Please design the pieces that hang a battery tray under a rover's deck. There are four per rover, so 80 a year.

Deck and tray are both 2 mm sheet, with their facing sides 25 mm apart and 3.4 mm holes in line. An M3 x 8 screw comes through each. The tray weighs 140 g with its pack.

The pieces also back the foam that keeps the pack from sliding. The foam's face is 3.5 mm from the screw axis on one side, and a tongue of it is 4.5 mm away on the next side. In a bump, a pair of them takes 10 N through that foam. The tray comes off for battery changes, so the lower screws are used repeatedly. Indoor air only.

A distance piece with a thread at each end does the whole job. I turn it from 5.5 mm brass hexagon: brass cuts clean M3 threads, and the flats hold it against turning while a screw is driven. Across its corners the hexagon is 6.4 mm, so it fits within the 3.5 mm to the foam in any position.

The length is 25 mm, face to face. Each screw passes 2 mm of sheet and enters 6 mm, twice its diameter. The threads are 8 deep with 1.5 mm of drilled run-out, so a screw clamps before it bottoms, and 6 mm in the middle stays solid.

With 5 N on one piece, the bending moment is at most 5 x 25 = 125 N mm, under 10 MPa. The ends are countersunk to start the screws.

The part in CadQuery (millimetres):

```python
"""Belly standoff."""

import math

import cadquery as cq

TAP_DRILL, TAP_RUNOUT = {3: 2.5, 4: 3.3}, 1.5
NUT = {2: (4, 1.6), 3: (5.5, 2.4), 4: (7, 3.2), 6: (10, 3.2), 8: (10, 2)}  # ISO 4032, M6 ISO 4035, M8 a panel nut: across flats, height
BELLY_GAP = 25
BELLY_STANDOFF = (3, BELLY_GAP, 8)


def standoff(thread, length, depth):
    """Brass hexagon, tapped from both ends."""
    flats = NUT[thread][0]
    turned = (
        cq.Workplane("XZ")
        .polyline([(0, 0), (flats / 2, 0), (flats / 2 + 1, 1), (flats / 2 + 1, length - 1), (flats / 2, length), (0, length)])
        .close()
        .revolve(360, (0, 0, 0), (0, 1, 0))
    )
    post = cq.Workplane("XY").polygon(6, flats / math.cos(math.pi / 6)).extrude(length).intersect(turned)
    for end in (">Z", "<Z"):
        post = post.faces(end).workplane().cskHole(thread, thread + 0.3, 90, depth)
        if 2 * depth < length:
            post = post.faces(end).workplane().hole(TAP_DRILL[thread], depth + TAP_RUNOUT)
    return post


result = standoff(*BELLY_STANDOFF)
```
